- Rear side of a see-through lid over a spinning wafer; it carries the lid's hinges.
- Datum: middle of the wall's lower edge, on its outer face, with the lid shut on the deck.
- Lid top: flat, 350 mm wide, rear edge flush with the outer face. It must pass 5 mm or more above a ring that reaches 18 mm over the deck.
- Side walls: 5 mm thick, butting on the inner face at both ends.
- Hinges: on the outer face at x ±140. Each leaf is 11 mm high and 2.5 mm thick, with two M4 holes 34 mm apart, 8 mm up.
- Each hinge resists turning with 1.5 N m. The lid weighs 1.2 kg.
- Solvent vapour, wiping with isopropanol, 15 to 35 °C.
- 100 a year.

Clear PVC sheet suits this wall: it is see-through, bears isopropanol and vapour, and bonds with solvent cement along the lid top and side walls. A routed strip needs no tool of its own.

The strip is 350 mm long and 25 mm high, which puts the lid top 7 mm above the ring. It runs the full width, so the side walls butt against its inner face.

The 5 mm thickness is set by the hinge screws. Four M4 threads are cut straight into the wall, at x ±123 and ±157, with 7 turns each. Turning a hinge levers its screws about the leaf's edge, roughly 5 mm away: 1.5 N m gives 300 N, or 150 N per screw. Over a thread cylinder of 63 mm² that is 2.4 MPa, which PVC carries easily. The hinges need no nuts inside the lid, where resist could collect.

The part in build123d (millimetres):

```python
"""Lid rear wall, lying flat on its outer face: y is up when the lid is shut, and z runs into the lid."""

from build123d import *

WIDTH = 350
LID_H, LID_T = 30, 5
LID_WALL_H = LID_H - LID_T
HINGE_X = 140
HINGE_UP = 8
HINGE_HOLES = 34
HINGE_SCREW_XS = [side * HINGE_X + end * HINGE_HOLES / 2 for side in (-1, 1) for end in (-1, 1)]
length = WIDTH
holes = [(x, HINGE_UP) for x in HINGE_SCREW_XS]
hole_d = 4

with BuildPart() as wall:
    Box(length, LID_WALL_H, LID_T, align=(Align.CENTER, Align.MIN, Align.MIN))
    if holes:
        with Locations(holes):
            Hole(hole_d / 2)

result = wall.part
```
